This rod joins a motor's crank to a swinging hanger in the clutch and accelerator arms of a pedal robot.

- It runs on two parallel 10 mm steel studs, 67 mm apart between axes.
- Each stud leaves 9.9 mm of length for the rod and its bearings, between a flat face and a clip.
- The worst load is a pull of 2.0 kN at the start of each clutch stroke.
- It swings on both studs at every stroke, eight hours a day, without lubrication.
- Keep it light: it moves through a full stroke in under half a second.
- 60 a year, indoors.

The pull repeats at every stroke, so fatigue decides the material. A flat link milled from 7075-T6 stays light and well within its limit.

Each eye is bored 12 H7 for a flanged polymer bush, which runs dry on the stud at 2,000 / (10 x 9.5) = 21 MPa. The bush is 9.5 mm long over its flange and leaves 0.4 mm of end play, so the rod itself is 8 mm thick.

The eyes are 17 mm across. That leaves 2.5 mm of wall on each side of the bore, or 40 mm² in all, at 50 MPa. This is the weakest section. Between the eyes the rod narrows to 10 mm, where 80 mm² sees 25 MPa. Long arcs of 60 mm radius form the waist and leave no sharp change of section.

The model, in OpenSCAD:

```openscad
// Crank rod.

$fn = 96;

LEAD_IN = 0.4;
AXLE_BUSH_OD = 12;
LINK_T = 8;
ROD_L = 67;
BIG_EYE_R = 8.5;
ROD_WAIST = 10;
eps = 0.01;

function polar(length, angle, start = [0, 0]) = start + length * [cos(angle), sin(angle)];

function heading(a, b) = atan2(b.y - a.y, b.x - a.x);

// What a belt encloses that runs anticlockwise round circles [x, y, radius]; one of negative radius presses it inward.
module belt(circles) {
    n = len(circles);
    steps = $fn / 2;  // per arc
    normals = [
        for (i = [0 : n - 1])
            let (a = circles[i], b = circles[(i + 1) % n])
                heading(a, b) - acos((a[2] - b[2]) / norm([b.x - a.x, b.y - a.y]))
    ];
    polygon([
        for (i = [0 : n - 1])
            let (
                c = circles[i],
                arrive = normals[(i + n - 1) % n],
                turn = normals[i] - arrive,
                wrap = c[2] > 0 ? (turn + 720) % 360 : -((720 - turn) % 360)
            )
            for (k = [0 : steps])
                polar(c[2], arrive + wrap * k / steps, [c.x, c.y])
    ]);
}

// An H7 seat with a lead-in at each open end.
module ream(d, depth) {
    rotate_extrude()
        polygon([
            [0, eps],
            [d / 2 + LEAD_IN + eps, eps],
            [d / 2, -LEAD_IN],
            [d / 2, LEAD_IN - depth],
            [d / 2 + LEAD_IN + eps, -depth - eps],
            [0, -depth - eps]
        ]);
}

module bushed_link(length, seat = AXLE_BUSH_OD) {
    difference() {
        translate([0, 0, -LINK_T])
            linear_extrude(LINK_T)
                children();
        for (x = [0, length])
            translate([x, 0, 0])
                ream(seat, LINK_T);
    }
}

length = ROD_L;
hollow = 60;

side = hollow + ROD_WAIST / 2;

bushed_link(length)
    belt([
        [0, 0, BIG_EYE_R],
        [length / 2, -side, -hollow],
        [length, 0, BIG_EYE_R],
        [length / 2, side, -hollow]
    ]);
```
